- A gold ornament that makes a toy robot's rigid elbow look like a flexible joint. Each toy has one on either arm, so 200,000 are needed a year.
- Datum: the arm's seam at the middle of the elbow.
- Opening in the arm's front: 13.1 mm high. It runs from 2.55 mm on the body side of the seam to the arm's outer side, which at the opening's rear edges is about 11 mm from the seam. Its rear edges lie 4.5 mm behind the arm's front.
- Two thin wires pass about 0.5 mm behind those edges in one of the arms, and must not be pinched.
- The left and right arms have mirrored openings.
- No load but a child's fingers, which must not pull it off.

One piece should serve both arms, so I make it symmetrical about its middle planes. It is a small ABS moulding, metallised and lacquered gold.

At 13 mm high it leaves 0.05 mm above and below for cement, and at 13.5 mm wide it fills the opening sideways. It is 7 mm deep and stands about 2.5 mm out of the arm's front, enough to be seen as a joint without giving fingers much to pull on. Cement alone holds it, and on metal and lacquer it would peel off with them and free a piece small enough to choke on. So the trim's upper and lower sides are masked from metal and lacquer where they lie in the arm, and I ask the arm's designer to have the opening's edges, 1.6 mm wide, masked in the same way: the cement then joins bare ABS to bare ABS. The arm's front curves back toward its outer side and the trim's masks follow it, so the trim is turned half round for the other arm.

Three rounded ribs, 4 mm wide and 2 mm high, run across the front like a bellows. A solid block of this size would sink at the surface as it cools, so it is hollow from behind, with 1.4 mm side walls. A plain hollow would leave the front 1.2 mm thick between the ribs but 3.2 mm through them, and it would still sink there. So the hollow has a groove up into each rib, 1.2 mm wide, 10.4 mm long and 1.8 mm deep, which leaves about 1.4 mm at the crown and beside the groove. The trim's open side ends at the opening's rear edges, which keeps its walls about 0.5 mm off the wires. The mould parts at that open side and needs no slides.

The model, in build123d:

```python
"""Elbow trim. Open side on Z = 0, at the rear edges of the arm's opening; three round ribs run across the front.

Z points forward and Y up. The origin lies 4.25 mm from the arm's seam, toward the arm's outer side.
"""

from build123d import *

DRAFT = 1.0
BORE_DRAFT = 0.6
ELBOW_H = 13
ELBOW_W = 13.5
ELBOW_DEPTH = 7


def drafted(outline, start, end, draft=DRAFT):
    """An outline of lines and arcs, true to size at Z = start and extruded to Z = end; it narrows by draft."""
    solid = Solid.extrude(outline.face().moved(Pos(0, 0, start)), (0, 0, end - start))
    sides = [face for face in solid.faces() if abs(face.normal_at().Z) < 0.5]
    return solid.draft(sides, Plane((0, 0, start), z_dir=(0, 0, end - start)), draft) if draft else solid


def polygon(corners, radius=0):
    if sum(a[0] * b[1] - a[1] * b[0] for a, b in zip(corners, corners[1:] + corners[:1])) < 0:
        corners = corners[::-1]
    with BuildSketch() as outline:
        Polygon(*corners, align=None)
        if radius:
            fillet(outline.vertices(), radius)
    return outline.sketch


def rounded(solid, radius, top):
    """The solid with a radius round its top face, or round its bottom face."""
    return solid.fillet(radius, solid.faces().sort_by(Axis.Z)[-1 if top else 0].edges())


def block(x0, x1, y0, y1, start, end, radius=0, draft=DRAFT, edge=0):
    """A pad, rib or pocket along Z, with corners of that radius; edge rounds its far end."""
    solid = drafted(polygon([(x0, y0), (x1, y0), (x1, y1), (x0, y1)], radius), start, end, draft)
    return rounded(solid, edge, end > start) if edge else solid


rib, w, h = ELBOW_H / 3, ELBOW_W / 2, ELBOW_H / 2
with BuildPart() as trim:
    add(block(-w, w, -h, h, 0, ELBOW_DEPTH - 2, 0.5, BORE_DRAFT))  # masked above and below, where it is cemented in the arm
    for k in (-1, 0, 1):
        add(block(0.15 - w, w - 0.15, (k - 0.5) * rib + 0.15, (k + 0.5) * rib - 0.15, ELBOW_DEPTH - 2, ELBOW_DEPTH, 1.7, 2, edge=1.5))
    add(block(1.4 - w, w - 1.4, 1.4 - h, h - 1.4, 0, ELBOW_DEPTH - 3.2, 0.5), mode=Mode.SUBTRACT)
    for k in (-1, 0, 1):  # grooves from inside the hollow up into the ribs, so that these don't sink
        add(block(1.55 - w, w - 1.55, k * rib - 0.6, k * rib + 0.6, ELBOW_DEPTH - 3.4, ELBOW_DEPTH - 1.4, 0.4), mode=Mode.SUBTRACT)

result = trim.part
```
